Two lithium back-up cells have to stay put on the inside of a robot's removable battery panel. Each is 18.5 mm in diameter and 50.5 mm long. They lie side by side on the flat aluminium panel, axes parallel and 24 mm apart.

Take the midpoint between the cells as datum. The panel has two blind M3 threads on the centreline between them, 10 mm either way along the cells. Both leads leave at the same end, toward a circuit board whose edge is 33 mm from the datum. Everything passes through a window 50 mm wide, which ends 31 mm from the datum on the other side.

The part must hold the cells while the arm shakes, insulate them from each other, and let a dealer change one. 300 a year, no moulds.

One saddle over both cells does the holding and, with a polyester sheet beneath, the insulating. I print it in PA12 powder: it insulates, it is tough, and 300 a year won't pay for a mould.

The block is 47 × 55 × 20.5 mm, so it passes the 50 mm window. Each channel is 18.9 mm wide and 50.9 mm long, which gives the cell 0.4 mm of play. The roof over a cell is 1.6 mm thick, and the side and end walls are about 2 mm.

Between the cells stands a 5.1 mm web that reaches down to the sheet. The two 3.4 mm screw holes run through it, so the screws clamp plastic against metal and don't squeeze the cells. A 4 mm slot at one end of each channel lets the lead out toward the board. The upper edges are rounded by 1.5 mm.

The saddle has no floor, because the cells go in from below. If they lay on bare aluminium and shaking chafed through their sleeves, the panel would join their cans. So a self-adhesive polyester sheet 0.25 mm thick lies under saddle and cells, 47 × 55 mm, with two 3.4 mm holes for the screws. It lifts both alike, so the cells' play stays 0.4 mm. It is stuck to the panel, and stays there when a dealer changes a cell.

CAD program (FreeCAD, mm):

```python
"""Cell clamp. An insulating saddle over both cells; its web and walls stand, as the cells do, on a polyester sheet stuck to the panel."""

import FreeCAD as App
import Part
from FreeCAD import Vector

CLEAR = {3: 3.4, 4: 4.5, 5: 5.5, 6: 6.6, 8: 9, 10: 11, 12: 13.5, 16: 18}
CELL_D, CELL_L, CELL_U, CELL_V, CELL_PLAY, CLAMP_SIZE, CLAMP_H = 18.5, 50.5, 12, 22, 0.4, (47, 55), 20.5


def arch(u, width, height, y, length):
    """A round-topped channel along +y from y, open through the underside."""
    r = width / 2
    a, b = Vector(u - r, y, -height), Vector(u + r, y, -height)
    c, d = Vector(u + r, y, height - r), Vector(u - r, y, height - r)
    wire = Part.Wire([
        Part.LineSegment(a, b).toShape(),
        Part.LineSegment(b, c).toShape(),
        Part.Arc(c, Vector(u, y, height), d).toShape(),
        Part.LineSegment(d, a).toShape(),
    ])
    return Part.Face(wire).extrude(Vector(0, length, 0))


CELL_CLAMP_SPOTS = [(0, CELL_V - 10), (0, CELL_V + 10)]

r = (CELL_D + CELL_PLAY) / 2
clamp = Part.makeBox(CLAMP_SIZE[0], CLAMP_SIZE[1], CLAMP_H, Vector(-CLAMP_SIZE[0] / 2, -CLAMP_SIZE[1] / 2, 0))
clamp = clamp.makeFillet(3, [e for e in clamp.Edges if abs(e.CenterOfMass.z - CLAMP_H / 2) < 0.01])
clamp = clamp.makeFillet(1.5, [e for e in clamp.Edges if e.CenterOfMass.z > CLAMP_H - 0.01])

for u in (-CELL_U, CELL_U):
    clamp = clamp.cut(arch(u, 2 * r, 2 * r, -(CELL_L + CELL_PLAY) / 2, CELL_L + CELL_PLAY))
    clamp = clamp.cut(arch(u, 4, (CELL_D + 4) / 2, -CLAMP_SIZE[1], CLAMP_SIZE[1]))  # way of the lead
for u, v in CELL_CLAMP_SPOTS:
    clamp = clamp.cut(Part.makeCylinder(CLEAR[3] / 2, CLAMP_H + 2, Vector(u, v - CELL_V, -1)))

result = clamp.removeSplitter()
Part.show(result)
```
